When a combat robot rams something, its 1.2 kg air bottle tries to slide out of its supports. A stop is wanted at each end, good for 350 N along the bottle.

Take the outer face of the 18 mm thick bottle support as datum. The bottle's flat end stands 7 mm beyond it. The bottle's underside is 62 mm above the baseplate; its end has a corner radius of up to 12 mm, and at one end a neck begins 91.5 mm above the plate. The support fills the space under the bottle up to 62 mm. Two 4 × 30 mm wood screws rise through the 6 mm plate at 15 and 42 mm from the datum, and glue may be used. Two are needed for one indoor robot.

The push comes high up and outwards, so the stop is a plywood knee: a tall horn with a long foot behind it. The horn's face stands 7.5 mm from the support, which leaves 0.5 mm to the bottle. It rises to 89 mm. That covers 15 mm of the bottle's end above the largest corner radius, and passes 2.5 mm under the neck.

The foot runs out 67 mm. A push of 350 N at about 82 mm tips the knee with 29 N m about its toe. Shared by distance, that loads the inner screw with about 450 N before the glue helps. The sloping back carries the force straight down to the toe.

Below the bottle the knee steps back to lie against the support, with a 5 mm radius in the corner for the cutter. It is routed from 18 mm board lying on its face, so the plies run across the bend and no short grain can split off.

The part in CadQuery (millimetres):

```python
"""Bottle stop. Its back lies against a bottle rest at x = 0, and its horn stands before the bottle's end."""

import cadquery as cq

PILOT = 2.8
PLATE_T, PLATE_Z = 6, 36  # quarter-inch plywood in the 6 mm stock size
TOP = PLATE_Z + PLATE_T
ROUTER_R = 5
PLY_T = 18
BOTTLE_D = 84
BOTTLE_L = 280
BOTTLE_AT = (188, -61, 146)
BOTTLE_RESTS = (-124, 124)
END_STOP_L, END_STOP_H, END_STOP_TOP, END_STOP_GAP, END_STOP_SCREWS = 67, 89, 18, 0.5, (15, 42)  # a knee at each end holds the bottle in a ram


face, seat = BOTTLE_L / 2 + END_STOP_GAP - BOTTLE_RESTS[1] - PLY_T / 2, BOTTLE_AT[2] - BOTTLE_D / 2 - TOP - 8
stop = (
    cq.Workplane("XZ")
    .moveTo(0, 0)
    .lineTo(END_STOP_L, 0)
    .lineTo(END_STOP_L, PLY_T)
    .lineTo(face + END_STOP_TOP, END_STOP_H)
    .lineTo(face, END_STOP_H)
    .lineTo(face, seat + ROUTER_R)
    .tangentArcPoint((face - ROUTER_R, seat), relative=False)
    .lineTo(0, seat)
    .close()
    .extrude(PLY_T / 2, both=True)
)
pilots = cq.Workplane("XY").pushPoints([(x, 0) for x in END_STOP_SCREWS]).circle(PILOT / 2).extrude(26)

result = stop.cut(pilots)
```
